- Carries the pull of a folding drone blade from its moulded nylon into the pivot.
- Datum: the pivot's axis, at mid thickness; x toward the tip, y toward the leading edge.
- A pressed bush, 14 mm outside, turns on the pivot.
- The nylon root round it is 32 mm wide and 12 mm thick. At x = 34 the blade spans y = -17 to 16 and is 7.2 mm thick; at x = 80 it spans -37 to 25, 5.8 mm thick and pitched 9°.
- Pull: 5 kN at 4,700 rpm, plus bending from lift.
- The nylon must not slide off, even if it doesn't stick.
- The same part must serve clockwise and anticlockwise blades, and fit each mould only the right way up.
- 8,000 a year.

Nylon creeps under a steady pull, so metal has to surround the bush. A flat 3 mm plate of 7075-T6 fits inside the blade's thickness and can simply be turned over for the other hand. It is laser-cut, and only the bush's hole is reamed.

The eye is 28 mm across, which leaves 7 mm on each side of the hole: 5,000 / (2 × 7 × 3) = 119 MPa. A tapering tang runs out to 82.5 mm, through the neck to where the blade is wider. The hole 46.5 mm out leaves 29 mm². Even if no load had passed into the nylon by then, it would see about 170 MPa against a yield near 500.

The nylon hooks into eight edge notches, 1.5 mm deep, and flows through four holes, so the grip doesn't depend on adhesion. A 3 mm hole, 5 mm off the centreline at (22, 5), takes a locating pin in the mould and keeps the core the right way up. With the hole only 1 mm off, at (18.5, 1), a core turned over and swung 6.2° round the bush's hole would go onto the same pin, with the end of its tang 12.6 mm too far toward the leading edge but still within the blade's outline. At (22, 5) a core turned over would have to swing 26°, which puts the end of its tang at y = 36, outside the blade, so it can't lie in the mould. The blade's designer is asked to set the pin in both moulds at (22, 5) to match.

The part in build123d (millimetres):

```python
"""Blade core."""

import functools
import math
from build123d import *

BUSH_D = 14
CORE_T, CORE_R = 3, 14  # the metal eye that is moulded into each root
TANG_FROM, TANG_WAIST, TANG_END, TANG_R = 14, (34, 2, 8.5), (80, -2), 2.5  # its tang runs out through the neck: station, middle and half width
TANG_NOTCHES, TANG_NOTCH_D, TANG_NOTCH_DEPTH = (41, 52, 63, 74), 5, 1.5  # the nylon hooks into both its edges
CORE_KEYS = (((13.5, 6.5), (13.5, -6.5)), 5), (((46.5, 1), (57.5, 0)), 4)  # and flows through these holes
CORE_DOWEL = (22, 5)  # so far off the centreline that a core turned over can't lie in the mould
CORE_PIN_D = 3
UP = (Align.CENTER, Align.CENTER, Align.MIN)


def tan(degrees):
    return math.tan(math.radians(degrees))


def pin(places, d, z0, z1, draft=1, mode=Mode.ADD):
    """Round bosses or core pins, d across at z0 and narrowing toward z1."""
    with Locations(*[Location((x, y, z0), (0 if z1 > z0 else 180, 0, 0)) for x, y in places]):
        if draft:
            Cone(d / 2, d / 2 - abs(z1 - z0) * tan(draft), abs(z1 - z0), align=UP, mode=mode)
        else:
            Cylinder(d / 2, abs(z1 - z0), align=UP, mode=mode)


@functools.cache
def blade_core_blank():
    (x, y, half), (end, tip) = TANG_WAIST, TANG_END
    with BuildSketch() as plan:
        with BuildLine():
            eye, point = CenterArc((0, 0), CORE_R, 90, 180), CenterArc((end, tip), TANG_R, -90, 180)
            Polyline(eye @ 1, (TANG_FROM, -CORE_R), (x, y - half), point @ 0)
            Polyline(point @ 1, (x, y + half), (TANG_FROM, CORE_R), eye @ 0)
        make_face()
        fillet(plan.vertices().filter_by_position(Axis.X, TANG_FROM, x), 20)
        for station in TANG_NOTCHES:
            share = (station - x) / (end - x)
            reach = half + share * (TANG_R - half) + TANG_NOTCH_D / 2 - TANG_NOTCH_DEPTH
            with Locations(*[(station, y + share * (tip - y) + side * reach) for side in (1, -1)]):
                Circle(TANG_NOTCH_D / 2, mode=Mode.SUBTRACT)
    with BuildPart() as blank:
        extrude(plan.sketch, CORE_T / 2, both=True)
        for places, d in (*CORE_KEYS, ([CORE_DOWEL], CORE_PIN_D), ([(0, 0)], BUSH_D - 1)):
            pin(places, d, -CORE_T / 2, CORE_T / 2, 0, Mode.SUBTRACT)
    return blank.part


@functools.cache
def make_blade_core():
    with BuildPart() as core:
        add(blade_core_blank())
        pin([(0, 0)], BUSH_D, -CORE_T / 2, CORE_T / 2, 0, Mode.SUBTRACT)
    return core.part


result = make_blade_core()
```
